- One of two contacts under a mobile robot, through which a dock charges its battery with 20 A.
- The insulating block that carries it ends 88 mm above the floor. It has M4 threads 65.2 mm ahead of and behind the contact's middle, and can be shaped to back the contact.
- The dock's wiper is 6 mm wide and sprung upward. It slides in lengthwise from the rear and must end up pressing at 68 mm above the floor.
- Parking may be off by 15 mm lengthwise and 5 mm sideways.
- The second contact lies 40 mm to the side, centre to centre.
- A ring terminal for the charging lead goes under one screw.
- Indoor floors, with dust and some damp; several dockings a day.
- 100 a year.

The wiper has to slide onto the contact without catching a screw. I fold a copper strip into a shallow trough: a tab at each end against the block, then a ramp at 30°, then a flat face 18 mm lower. The screws and the terminal sit on the tabs, well above the wiper's way.

With the 1.9 mm sheet, the face's underside comes to 88 − 18 − 1.9 = 68 mm. About 49 mm of it is flat, so the wiper may stop 15 mm off either way. A width of 20 mm covers 6 mm of wiper with 5 mm of error to each side, and leaves 20 mm of air to the other contact.

20 A through 38 mm² is 0.5 A/mm², so heating is no concern. Nickel plating keeps the rubbing face from tarnishing. The strip is laser cut and bent; both ends are alike, so it can't be fitted the wrong way round.

The part in FreeCAD (millimetres):

```python
"""Charge contact. The dock's wiper rides down a ramp onto its face; the screws sit on the tabs, above its way.
z = 0 is the underside of the block, 88 above the floor; y = 0 is the contact's middle, and +y points to the robot's rear."""

import math
import FreeCAD as App
import Part
from FreeCAD import Vector

CLEAR = {3: 3.4, 4: 4.5, 5: 5.5, 6: 6.6, 8: 9, 10: 11}


def bent(corners, t, r, width):
    """Sheet of thickness t that lies left of a line of (y, z) corners, bent with inside radius r."""
    line = [Vector(0, y, z) for y, z in corners]
    normals = [Vector(1, 0, 0).cross(b - a).normalize() for a, b in zip(line, line[1:])]
    pairs = list(zip(normals[:1] + normals, normals + normals[-1:]))
    other = [p + (m + n) * (t / (1 + m.dot(n))) for p, (m, n) in zip(line, pairs)]
    section = Part.Face(Part.makePolygon(line + other[::-1] + line[:1]))
    sheet = section.translated(Vector(-width / 2, 0, 0)).extrude(Vector(width, 0, 0))
    for p, q, (m, n) in list(zip(line, other, pairs))[1:-1]:
        for corner, radius in zip((p, q), (r + t, r) if m.cross(n).x > 0 else (r, r + t)):
            edges = [e for e in sheet.Edges if e.CenterOfMass.distanceToPoint(corner) < 0.01]
            sheet = sheet.makeFillet(radius, edges)
    return sheet


CONTACT_W = 20
CONTACT_T = 1.9
CONTACT_R = 2
CONTACT_FACE, CONTACT_DROP, CONTACT_RAMP, CONTACT_TAB = 50, 18, 30, 16  # the ramps rise at so many degrees
CONTACT_ROOT = CONTACT_FACE / 2 + CONTACT_DROP / math.tan(math.radians(CONTACT_RAMP))
CONTACT_SCREWS = [Vector(0, way * (CONTACT_ROOT + 9), -CONTACT_T) for way in (-1, 1)]  # the first takes the lead's lug


def contact_line():
    """(y, z) corners of a contact's upper side: tab, ramp and face."""
    half = [(CONTACT_ROOT + CONTACT_TAB, 0), (CONTACT_ROOT, 0), (CONTACT_FACE / 2, -CONTACT_DROP)]
    return half + [(-y, z) for y, z in half[::-1]]


contact = bent(contact_line(), CONTACT_T, CONTACT_R, CONTACT_W)
for place in CONTACT_SCREWS:
    contact = contact.cut(Part.makeCylinder(CLEAR[4] / 2, CONTACT_T + 2, place - Vector(0, 0, 1)))

result = contact
Part.show(result)
```
